In an eight-channel pipette, each steel piston of 3 mm diameter slides through an O-ring in the top of its barrel. If the piston leans, the ring leaks. This part keeps it central, closes the ring's chamber and passes a spring's force to the barrel.

Heights count from the barrel's top face.

- Chamber: 5.4 bore, 4 deep, open at the top. The ring, 3 x 1.5, lies at its bottom and needs 1.8 of height.
- Barrel's top: 7.4 outside diameter, in a 7.6 bore.
- Spring: 5.2 inside, 6.8 outside. It presses down with 10 to 20 N and must stay centred. Its upper seat is 17 above the face, and it needs at least 15.5.
- Piston: ground stainless steel, 27 mm stroke at 20 mm/s. No grease is allowed, as samples are close.
- 1,200 a year.

Running dry on ground steel points to acetal. What matters most is that the bore and the spigot share one axis, so the bush is turned, reamed and parted off in one chucking.

The spigot is 5.36 in the 5.4 chamber and the bore 3.04 on the 3 mm piston. Together the piston can move 0.04 off centre, against a ring squeeze of 0.3 a side. The spigot is 2 long, which leaves the ring 2 of height.

A flange of 7.2 x 1 rests on the barrel's top and clears the surrounding bore. The spring stands on it and keeps 16 of length. The flange is only squeezed between spring and barrel, so 1 mm is enough. Above it a 4.8 nose, 2 high, centres the spring with 0.2 a side and lengthens the guide to 5 mm. A small chamfer at the top leads the piston in.

CAD program (FreeCAD, mm):

```python
"""Guide bush. Its heights count from the spigot's lower end, which lies 2 below the flange's top face."""

import FreeCAD as App
import Part
from FreeCAD import Vector

GUIDE_BUSH = dict(bore=3.04, spigot=(5.36, 2), flange=(7.2, 1), nose=(4.8, 2), chamfer=0.2)


def turned(outline):
    """Revolves an outline of (radius, height) about the piece's z axis."""
    points = [Vector(radius, 0, height) for radius, height in outline]
    section = Part.Face(Part.makePolygon(points + points[:1]))
    return section.revolve(Vector(0, 0, 0), Vector(0, 0, 1), 360)


def guide_bush_outline():
    """From the nose, which stands in the spring, to the spigot, which closes the gland."""
    s, seat = GUIDE_BUSH, GUIDE_BUSH["spigot"][1] + GUIDE_BUSH["flange"][1]
    top, (nose, flange, spigot) = seat + s["nose"][1], (d / 2 for d, high in (s["nose"], s["flange"], s["spigot"]))
    return [(nose - s["chamfer"], top), (nose, top - s["chamfer"]), (nose, seat), (flange, seat), (flange, s["spigot"][1]), (spigot, s["spigot"][1]), (spigot, 0)]


s, outline = GUIDE_BUSH, guide_bush_outline()
top = outline[0][1]
bush = turned([*outline, (s["bore"] / 2, 0), (s["bore"] / 2, top - s["chamfer"]), (s["bore"] / 2 + s["chamfer"], top)])

result = bush
Part.show(result)
```
